This shell closes a cargo aircraft's fuselage from y = 260 to 628 mm behind the wing's leading edge. x is from the centreline, z from the runway.

Half width is 124 at y = 420 and 118 at 550; the belly is at z = 177 and 206 there. Wing stubs reach x = ±168. At y = 260 it butts against the front shell over a shared frame. At y = 628 the tail shell begins, 1 mm thick, and may be entered by 10 mm.

Four landing-gear posts, 16 mm across, pass up through the belly at x = ±60, y = 369 and 417. They must not load the skin. The plate that holds them takes 720 N on landing, and sits between two frames that are glued into this shell at y = 350 and 430. Wing screws with 7 mm heads go in from below at x = ±152, y = 331 and 345.

Inner tubes end at y = 434, and behind them the skin alone carries the tail. Allow 40 N at y = 800. It lives outdoors. We need five a year.

The tail's 40 N acts 366 mm behind the last tube, so the skin sees about 15 N m. A ring of roughly 110 mm radius and 1.2 mm wall has a section modulus near 45,000 mm³, which gives 0.3 MPa. Landing asks more: 720 N at y = 393 is up to 96 N m at the front seam, 133 mm ahead, or about 2 MPa if the skin takes it all. PA12 bears some 45. Strength is no issue, so the wall is as thin as I care to handle.

I print it in PA12 powder, with stubs and fillets in one piece, and paint it. Moulds would not pay for five shells a year.

At the rear a stepped lip, 1.4 mm thick and 10 mm long, enters the tail shell with 0.25 mm for glue. It lines the two up and gives the bond an overlap that a butt joint of thin edges would lack.

The post holes are 17 mm, which keeps 0.5 mm clear all round, so no post bears on the skin. The landing load reaches it only through the frames, spread along their glue. The wing screws get 9 mm holes, so their heads seat on the structure inside.

The model, in CadQuery:

```python
"""Rear body."""

import math
import cadquery as cq

PLY = 6
WALL, TAIL_WALL = 1.2, 1
SHELL_GLUE = 0.25  # bond line on sintered shells
ROOT_X = 168
CHORD, WING_Z, WING_TILT, EDGE_T = 540, 425, -1.5, 1.4
FLAT_FROM = 64
WING_ARCS = [(300, 8.5), (50, 14), (11, 113), (60, 14), (200, 18), (650, 16.5), (1400, 4)]  # radius, angle
ARC_LAND = 1  # flat between two rolled arcs
REFLEX, REFLEX_R = 15.5, 90  # the underside turns up to the trailing edge, so that the small tail can trim the wing
BACK_SLOPE = sum(angle for _, angle in WING_ARCS) - 180
WEDGE = BACK_SLOPE + REFLEX
SPAR_Y = 171
TONGUE_AT = (338, 16)
WING_SCREWS_AT, WING_SCREW_SEAT = [(ROOT_X - PLY - 10, TONGUE_AT[0] + y) for y in (-7, 7)], 6  # from below, through the stub's skin
FUSELAGE = [
    (-444, 40, 288, 383, 2.6, 2.6, 338),
    (-432, 53, 276, 393, 2.6, 2.6, 336),
    (-400, 65, 264, 402, 2.5, 2.6, 335),
    (-300, 92, 241, 425, 2.5, 2.6, 336),
    (-200, 110, 220, 444, 2.6, 2.6, 338),
    (-100, 121, 201, 458, 2.7, 2.7, 341),
    (0, 124, 189, 468, 3.0, 2.9, 343),
    (120, 125, 179, 474, 3.1, 3.3, 343),
    (260, 125, 175, 478, 3.1, 3.6, 343),
    (420, 124, 177, 484, 3.0, 3.6, 345),
    (550, 118, 206, 488, 2.8, 3.3, 361),
    (700, 94, 277, 484, 2.6, 2.8, 395),
    (850, 60, 356, 479, 2.4, 2.4, 425),
    (960, 32, 416, 475, 2.2, 2.2, 447),
    (998, 17, 442, 472, 2.1, 2.1, 457),
    (1007, 7, 454, 467, 2, 2, 461),
]
COWL_SEAM = -100
MID_SEAM, TAIL_SEAM, LIP = 260, 628, 10  # bonded joints of the sintered lengths
ROOT_BLEND = (24, 42)  # reach of the fillet between wing and fuselage, at the leading edge and aft
GEAR_PLATE = (196, 9, 78, 45)
MAIN_Y = 393
BOW_PITCH = (120, 48)
BOW_BOLTS = [(i * BOW_PITCH[0] / 2, j * BOW_PITCH[1] / 2) for i in (-1, 1) for j in (-1, 1)]
POST_D = 16


def heading_of(degrees):
    return cq.Vector(math.cos(math.radians(degrees)), math.sin(math.radians(degrees)))


def strip_side(start, heading, steps, inset=0.0):
    """Lines and arcs of a strip that turns right. A step is a length, or (radius, angle); inset is measured inward."""
    edges, point = [], cq.Vector(start) + heading_of(heading - 90) * inset
    for step in steps:
        if isinstance(step, tuple):
            radius, angle = step[0] - inset, step[1]
            centre = point + heading_of(heading - 90) * radius
            middle, end = [centre + heading_of(heading + 90 - angle * part) * radius for part in (0.5, 1)]
            edges.append(cq.Edge.makeThreePointArc(point, middle, end))
            heading -= angle
        else:
            end = point + heading_of(heading) * step
            edges.append(cq.Edge.makeLine(point, end))
        point = end
    return edges


WING_NOSE = [step for arc in WING_ARCS for step in (arc, ARC_LAND)][:-1]
WING_CREST = strip_side((FLAT_FROM, 0), 180, WING_NOSE)[-1].positionAt(1)
EDGE_UNDER = cq.Vector(CHORD, WING_CREST.y - (CHORD - WING_CREST.x) * math.tan(math.radians(BACK_SLOPE)) - EDGE_T)
WEDGE_TIP = EDGE_UNDER + heading_of(REFLEX) * (EDGE_T * math.cos(math.radians(BACK_SLOPE)) / math.sin(math.radians(WEDGE)))
WEDGE_AXIS = heading_of(REFLEX - WEDGE / 2)
KNEE = cq.Vector(CHORD - EDGE_UNDER.y / math.tan(math.radians(REFLEX)), 0)
KNEE_RUN = REFLEX_R * math.tan(math.radians(REFLEX / 2))
WING = cq.Plane(cq.Location((0, 0, WING_Z), (WING_TILT, 0, 0)))


def wedge_path(under, over):
    """From the underside round the nose to the back, each ending so far short of the point where they would meet."""
    rise, back = (WEDGE_TIP - KNEE).Length - KNEE_RUN - under, (WEDGE_TIP - WING_CREST).Length - over
    return WEDGE_TIP - heading_of(REFLEX) * under, 180 + REFLEX, [rise, (REFLEX_R, REFLEX), KNEE.x - KNEE_RUN - FLAT_FROM, *WING_NOSE, back]


def wing_path(end=CHORD):
    """From the underside at end, round the nose and back to end."""
    return wedge_path(*[(WEDGE_TIP.x - end) / math.cos(math.radians(slope)) for slope in (REFLEX, BACK_SLOPE)])


FUSELAGE_Y = [row[0] for row in FUSELAGE]
RATES = [[(v - u) / (b[0] - a[0]) for u, v in zip(a, b)] for a, b in zip(FUSELAGE, FUSELAGE[1:])]
SLOPES = [RATES[0], *([2 * p * q / (p + q) if p * q > 0 else 0 for p, q in zip(a, b)] for a, b in zip(RATES, RATES[1:])), RATES[-1]]


def last_up_to(values, limit):
    """Index of the last of the rising values that is not above the limit."""
    return sum(value <= limit for value in values) - 1


def fuselage_row(y):
    """The row at y, on smooth curves through the given ones."""
    k = min(max(last_up_to(FUSELAGE_Y, y), 0), len(RATES) - 1)
    h = FUSELAGE_Y[k + 1] - FUSELAGE_Y[k]
    t = min(max((y - FUSELAGE_Y[k]) / h, -0.1), 1.1)
    a, b, p, q = (1 + 2 * t) * (1 - t) ** 2, t * t * (3 - 2 * t), t * (1 - t) ** 2 * h, t * t * (t - 1) * h
    return [a * u + b * v + p * s + q * r for u, v, s, r in zip(FUSELAGE[k], FUSELAGE[k + 1], SLOPES[k], SLOPES[k + 1])]


def off_fuselage(x, y, z):
    """How far a point lies outside the plain fuselage."""

    def size(row):
        _, half, bottom, top, above, below, mid = row
        high, n = (top - mid, above) if z > mid else (mid - bottom, below)
        u, v = abs(x) / half + 1e-9, abs(z - mid) / high + 1e-9
        scale = (u**n + v**n) ** (1 / n)
        return scale, math.hypot((u / scale) ** (n - 1) / half, (v / scale) ** (n - 1) / high)

    scale, across = size(fuselage_row(y))
    along = (size(fuselage_row(y + 0.1))[0] - scale) / 0.1
    return (scale - 1) / math.hypot(across, along / max(scale, 1))


def wing_circles(tail_radius):
    """Centre, radius, middle direction and half angle of the section's arcs, with a round trailing edge."""
    arcs = [e for e in strip_side(*wing_path()) if e.geomType() == "CIRCLE"]
    circles = [(e.arcCenter(), e.radius(), e.positionAt(0.5) - e.arcCenter(), e.Length() / e.radius() / 2) for e in arcs]
    tail = WEDGE_TIP - WEDGE_AXIS * (tail_radius / math.sin(math.radians(WEDGE / 2)))
    circles.append((tail, tail_radius, WEDGE_AXIS, math.radians(180 - WEDGE) / 2))
    turned = [(heading_of(WING_TILT) * c.x + heading_of(WING_TILT + 90) * c.y, r, way, half) for c, r, way, half in circles]
    return [(c.x, c.y + WING_Z, r, math.atan2(way.y, way.x) + math.radians(WING_TILT), half) for c, r, way, half in turned]


OUTER_TAIL_R, INNER_TAIL_R = 1.3, 3.4
WING_CIRCLES = {radius: wing_circles(radius) for radius in (OUTER_TAIL_R, INNER_TAIL_R)}


def off_wing(y, z, tail_radius):
    """How far a point lies outside the wing."""
    return max(
        math.hypot(y - cy, z - cz) * math.cos(max(abs(math.remainder(math.atan2(z - cz, y - cy) - way, math.tau)) - half, 0)) - radius
        for cy, cz, radius, way, half in WING_CIRCLES[tail_radius]
    )


def blend(a, b, reach):
    """The nearer of two faces, with a fillet between them."""
    return min(a, b) - max(reach - abs(a - b), 0) ** 2 / (4 * reach)


def off_skin(x, y, z, tail_radius):
    """How far a point lies outside the centre section; the fuselage is rounded off beyond both of its seams."""
    ends = max(COWL_SEAM - 75 - y, y - TAIL_SEAM - 75)
    reach = ROOT_BLEND[0] + (ROOT_BLEND[1] - ROOT_BLEND[0]) * math.sin(math.pi / 2 * min(max(y / SPAR_Y, 0), 1)) ** 2
    return blend(-blend(-off_fuselage(x, y, z), -ends, 60), off_wing(y, z, tail_radius), reach)


def crossing(outside, low, high):
    """Where outside(t) turns positive between low and high."""
    for _ in range(17):
        middle = (low + high) / 2
        low, high = (low, middle) if outside(middle) > 0 else (middle, high)
    return (low + high) / 2


def closed_spline(points):
    """A smooth ring through the points, in two halves."""
    points = [cq.Vector(point) for point in points]
    count = len(points)
    ways = [((points[(k + 1) % count] - points[k - 1]) * 8 - points[(k + 2) % count] + points[k - 2]) * (1 / 12) for k in range(count)]
    step = count // 2
    runs = [[k % count for k in range(first, first + step + 1)] for first in (0, step)]
    return cq.Wire.assembleEdges(
        [cq.Edge.makeSpline([points[k] for k in run], tangents=[ways[run[0]], ways[run[-1]]], parameters=list(range(step + 1)), scale=False) for run in runs]
    )


def fuselage_ring(y, inset=0.0, count=40):
    """Points round the fuselage at y, from the keel on."""
    _, half, bottom, top, _, _, mid = fuselage_row(y)
    points = []
    for k in range(count):
        dx, dz = half * math.sin(math.tau * k / count), -math.cos(math.tau * k / count)
        dz *= top - mid if dz > 0 else mid - bottom
        t = crossing(lambda t: off_fuselage(dx * t, y, mid + dz * t) + inset, 0.1, 1.3)
        points.append((dx * t, y, mid + dz * t))
    return points


def fuselage_loft(stations, inset=0.0):
    return cq.Solid.makeLoft([closed_spline(fuselage_ring(y, inset)) for y in stations])


def between(start, end, count):
    return [start + (end - start) * k / (count - 1) for k in range(count)]


def centre_section(inset, tail_radius, around=100, across=24):
    """Fuselage, root fillets and wing stubs as one loft, from the left wing over the keel line to the right one."""
    circles = WING_CIRCLES[tail_radius]
    (y0, z0, nose, *_), (y1, z1, *_) = min(circles[:-1], key=lambda circle: circle[2]), circles[-1]
    y0 -= nose / 2
    half_chord, lines = (y1 - y0) / 2, []
    for k in range(around):
        turn = math.tau * (k / around - 0.33)
        turn -= 0.27 * math.sin(2 * turn)

        def place(out):
            along = math.hypot(half_chord, out) * math.cos(turn)
            return (y0 + y1) / 2 + along, (z0 + z1) / 2 + along * (z1 - z0) / (y1 - y0) + out * math.sin(turn)

        def on_skin(way):
            dx, out = way[0] / math.hypot(*way), way[1] / math.hypot(*way)
            t = crossing(lambda t: off_skin(dx * t, *place(out * t), tail_radius) + inset, 1, 460)
            return dx * t, out * t

        rib = crossing(lambda out: off_wing(*place(out), tail_radius) + inset, 0, 80)
        keel = on_skin((0, 1))[1]
        rough = [(ROOT_X, rib), *(on_skin((ROOT_X * math.cos(a), rib + keel * math.sin(a))) for a in between(0, math.pi / 2, 40)[1:])]
        for _ in range(2):  # even steps along the skin, closer near the wing
            run = [0.0]
            for a, b in zip(rough, rough[1:]):
                run.append(run[-1] + math.dist(a, b))
            spots = [run[-1] * (0.45 * t + 0.55 * t * t) for t in between(0, 1, across + 1)[1:-1]]
            ways = [[u + (v - u) * (s - run[i]) / (run[i + 1] - run[i]) for u, v in zip(rough[i], rough[i + 1])] for s in spots for i in [last_up_to(run, s)]]
            rough = [rough[0], *map(on_skin, ways), (0, keel)]
        stub = [(ROOT_X + 6 * j, rib) for j in range(5, 0, -1)]
        lines.append([(x, *place(out)) for x, out in stub + rough])
    left = list(zip(*lines))
    right = [[(-x, y, z) for x, y, z in ring] for ring in left[-2::-1]]
    return cq.Solid.makeLoft([closed_spline(ring) for ring in left + right])


def slab(y0, y1):
    return cq.Workplane("XY", origin=(-ROOT_X, y0, 0)).box(2 * ROOT_X, y1 - y0, 1000, centered=False)


def centre_shell():
    """The skin between the outer loft and the inner one, open toward both wings."""
    outer, inner = [cq.Workplane(obj=centre_section(*sizes)) for sizes in ((0, OUTER_TAIL_R), (WALL, INNER_TAIL_R))]
    rims = [cq.Face.makeFromWires(outer.faces(end).val().outerWire(), [inner.faces(end).val().outerWire()]) for end in ("<X", ">X")]
    skins = outer.faces("%BSPLINE").vals() + inner.faces("%BSPLINE").vals()
    return cq.Workplane(obj=cq.Solid.makeSolid(cq.Shell.makeShell(skins + rims)))


def centre_length(y0, y1):
    """The centre section's shell between two seams."""
    return centre_shell().intersect(slab(y0, y1))


lip = (
    cq.Workplane(obj=fuselage_loft([TAIL_SEAM - 5, TAIL_SEAM], WALL / 2))
    .union(fuselage_loft([TAIL_SEAM, TAIL_SEAM + LIP], TAIL_WALL + SHELL_GLUE))
    .cut(fuselage_loft([TAIL_SEAM - 6, TAIL_SEAM + LIP + 1], 2 * WALL + SHELL_GLUE))
)

# for the gear's posts
post_holes = (
    cq.Workplane("XY", origin=(0, MAIN_Y, GEAR_PLATE[0]))
    .pushPoints(BOW_BOLTS)
    .circle(POST_D / 2 + 0.5)
    .extrude(-30)
)

# for the wing screws
screw_holes = (
    cq.Workplane(WING)
    .workplane(offset=WING_SCREW_SEAT)
    .pushPoints([(side * x, y) for x, y in WING_SCREWS_AT for side in (-1, 1)])
    .circle(4.5)
    .extrude(-20)
)

body = centre_length(MID_SEAM, TAIL_SEAM).union(lip).cut(post_holes).cut(screw_holes)

result = body
```
